On a model excavator a sprung rod pushes the idler's yoke forward. Turning the rod sets the track's sag. Datum: the spring's front end, on its axis.
- Spring: 17 mm outside, 11.4 mm inside, 40 mm long as fitted. It pushes with 234 N, and with 521 N after 9.2 mm of recoil, where the rod must stop it.
- Spring seat, fixed: carries the spring's rear end, has a bore of 7.2 mm, and reaches from 37 to 47 mm behind the datum.
- Star wheel, 3 mm thick, behind the seat: its hole is 7.2 mm round with flats 5.2 mm apart. It must turn the rod. An M3 x 12 screw with a 0.8 mm washer holds it, and fixes the spring's fitted length.
- Yoke, in front: M4 thread 15.7 mm deep, opening toward the idler wheel, which the rod's tip must not reach. The setting needs 9 mm.
- 600 a year; greased, some grit.

One turned piece can do five jobs here: push, guide, stop, adjust and fix the preload. Free-cutting steel suits all the turning and threading.

A collar of 17 mm takes the spring's front end. Behind it a 10.6 mm shank guides the coils with 0.4 mm a side. The shank ends 27.8 mm back, which leaves 9.2 mm to the seat, so its shoulder is the recoil stop. From there a 7 mm stem slides through the seat.

The stem ends 50 mm back, flush with the star wheel's rear face. The screw's washer meets that end, so the spring is always drawn up to the same 40 mm, however hard the screw is tightened. Flats 5 mm apart take the star wheel.

In front, 15.4 mm of M4 shank goes into the yoke. Screwed right home it stays 0.3 mm short of the opening. Backed out by 9.1 mm it still holds 6.3 mm deep. The thread's relief, 3 mm in diameter, is the weakest section: 521 / 7.07 = 74 MPa.

The part in build123d (millimetres):

```python
"""Tension rod."""

from functools import cache
from build123d import *

PLATE = 3.04
THREAD_PITCH = {2: 0.4, 2.5: 0.45, 3: 0.5, 4: 0.7}
LEAD_IN = 0.3  # chamfer of bores, spigots and shaft ends
IDLER_TRAVEL = 9.2
ROD_D, ROD_THREAD_L, ROD_RELIEF, COLLAR_T, STEM_D, STEM_FLATS = 4, 15.4, (3, 1.1), 2.2, 7, 5
STAR_THREAD = 3
STAR_TAP = 12.2
SPRING_D = 17
SPRING_FITTED = 40
SPRING_SEAT_T = 2
SPRING_SPIGOT_D = 10.6
SPRING_SPIGOT_L = 3
SEAT_PILOT_L = 5


def span(x0, x1, y0, y1, radius=0):
    """A rectangle between two pairs of limits."""
    with BuildSketch() as sketch:
        with Locations(((x0 + x1) / 2, (y0 + y1) / 2)):
            RectangleRounded(abs(x1 - x0), abs(y1 - y0), radius) if radius else Rectangle(abs(x1 - x0), abs(y1 - y0))
    return sketch.sketch


def outline(*corners):
    """A polygon; a corner (x, y, radius) is rounded."""
    with BuildSketch() as sketch:
        with BuildLine():
            Polyline([c[:2] for c in corners], close=True)
        make_face()
        for x, y, radius in (c for c in corners if len(c) == 3):
            fillet(sketch.vertices().sort_by_distance((x, y, 0))[0], radius)
    face = sketch.face()
    return face if face.normal_at().Z > 0 else -face


def turned(*corners):
    """The half section (radius, z) of a turned piece."""
    return Plane.XZ * outline(*corners)


def flat_cuts(diameter, flats, z):
    """What two flats along x take from a round, sketched at a height."""
    return Plane.XY.offset(z) * (span(-diameter, diameter, flats / 2, diameter) + span(-diameter, diameter, -flats / 2, -diameter))


def tapped(size, depth):
    """The room of a blind tapped hole from z = 0 down, with its drilled run-out."""
    core, bottom = (size - THREAD_PITCH[size]) / 2, depth + 3 * THREAD_PITCH[size]
    return turned((0, 0), (size / 2, 0), (size / 2, -depth), (core, -depth), (core, -bottom), (0, -bottom - 0.6 * core))


def tap_hole(place, size, depth):
    """The solid of a blind tapped hole, to be cut from a part; it runs against the place's z."""
    return place * Solid.revolve(tapped(size, depth), 360, Axis.Z)


ROD_STOP = IDLER_TRAVEL + SPRING_SPIGOT_L - SPRING_FITTED
STAR_BACK = -SPRING_FITTED - SPRING_SEAT_T - SEAT_PILOT_L - PLATE
STEM_FLATS_L = PLATE + 0.3


def rod_section():
    """Thread, collar, the shank that guides the spring and ends the recoil, and the stem that slides in the seat."""
    thread, (neck, relief), tip = ROD_D / 2, ROD_RELIEF, COLLAR_T + ROD_THREAD_L
    collar, shank, stem = SPRING_D / 2, SPRING_SPIGOT_D / 2, STEM_D / 2
    return [(0, tip), (thread - 0.5, tip), (thread, tip - 0.5), (thread, COLLAR_T + relief), (neck / 2, COLLAR_T + relief), (neck / 2, COLLAR_T), (collar, COLLAR_T), (collar, 0),
            (shank, 0), (shank, ROD_STOP + LEAD_IN), (shank - LEAD_IN, ROD_STOP), (stem, ROD_STOP), (stem, STAR_BACK + LEAD_IN), (stem - LEAD_IN, STAR_BACK), (0, STAR_BACK)]


@cache
def make_tension_rod():
    with BuildPart() as part:
        revolve(turned(*rod_section()))
        extrude(flat_cuts(STEM_D, STEM_FLATS, STAR_BACK), STEM_FLATS_L, mode=Mode.SUBTRACT)
        add(tap_hole(Pos(0, 0, STAR_BACK) * Rot(180, 0, 0), STAR_THREAD, STAR_TAP), mode=Mode.SUBTRACT)
    return part.part


result = make_tension_rod()
```
